Two forearms of a packing robot meet at one wrist, and a single pin joins them to the tool's two side plates.

- Stack along the pin, from its first face: side plate 16 mm, ring 3, forearm 40, spacer 10, forearm 40, ring 3, side plate 16. That makes 128 mm.
- A loose 3 mm ring with a 20.5 mm bore closes the stack at the far end.
- Side plates and forearm bearings have 20 mm bores. Each forearm's inner rings must be clamped endways and stay still on the pin.
- Each forearm loads the pin with up to 4.1 kN, 31 mm from the middle of its side plate.
- The pin goes in and comes out from one end, by hand, with ordinary spanners.
- It must not work loose under constant reversing.
- Sixty a year are needed.

The bearings fix the diameter at 20 mm, so the question is whether that is strong enough. With both forearms pushing the same way, the pin bends by 4,100 x 31 = 127 N m: 127,100 / (π x 20³ / 32) = 162 MPa. 42CrMo4 takes that with ease.

The pin is turned from hexagon bar, so its 27 mm head needs no milling. The seat is ground to 19.98 mm, which slides through the bores by hand.

The seat is 129.5 mm long. It passes the stack and ends halfway inside the 3 mm ring, so a nut presses on the ring and never on the pin's own shoulder. A 13 mm relief follows, then an M16 thread for a self-locking nut. Being smaller than the seat, the thread passes the bearings without touching them.

The model, in build123d:

```python
"""Wrist pin."""

from build123d import *

LINK = 40
LINK_GAP = 10
LEAD_IN = 0.5
PIN = 19.98
PIN_HEAD = (27, 8)
PIN_THREAD = (16, 24)
RING = 3
HANGER_IN = 70
BELL_Z = 96
LINK_Z = 132
CHEEK_T = 16
CHEEK_Z = LINK_GAP / 2 + LINK + RING
PIN_GRIP = {"Rear elbow pin": 2 * LINK + LINK_GAP, "Front elbow pin": LINK_GAP / 2 + BELL_Z + 2 * LINK, "Wrist pin": 2 * (CHEEK_Z + CHEEK_T),
            "Horn pin": LINK_Z + LINK - BELL_Z, "Anchor pin": LINK_Z + LINK - HANGER_IN}
X, Y, Z = Vector(1, 0, 0), Vector(0, 1, 0), Vector(0, 0, 1)
CENTRE = [(0, 0)]


def extent(ends):
    return ends[-1] - ends[0]


def hexagon(flats, z, plane=Plane.XY, mode=Mode.ADD):
    with BuildSketch(plane.offset(z[0])) as plan:
        RegularPolygon(flats / 2, 6, major_radius=False)
    extrude(plan.sketch, extent(z), dir=plane.z_dir, mode=mode)


def turned(profile, points=CENTRE, mode=Mode.ADD):
    """Revolves a profile of (diameter, z) about z at each point."""
    for x, y in points:
        with BuildSketch(Plane((x, y, 0), x_dir=X, z_dir=-Y)) as half:
            Polygon(*[(d / 2, z) for d, z in profile], align=None)
        revolve(half.sketch, Axis((x, y, 0), Z), mode=mode)


def pin_profile(piece):
    """From under the head: the ground seat, a relief, and the thread for the lock nut."""
    shank, (thread, length) = PIN_GRIP[piece] + RING / 2, PIN_THREAD
    end = shank + length
    return [(PIN, 0), (PIN, shank - LEAD_IN), (PIN - 2 * LEAD_IN, shank), (thread - 3, shank), (thread - 3, shank + 4), (thread, shank + 4), (thread, end - 1.5), (thread - 3, end)]


piece = "Wrist pin"

profile = pin_profile(piece)
with BuildPart() as pin:
    hexagon(PIN_HEAD[0], (-PIN_HEAD[1], 0))
    turned([(0, 0), *profile, (0, profile[-1][1])])

result = pin.part
```
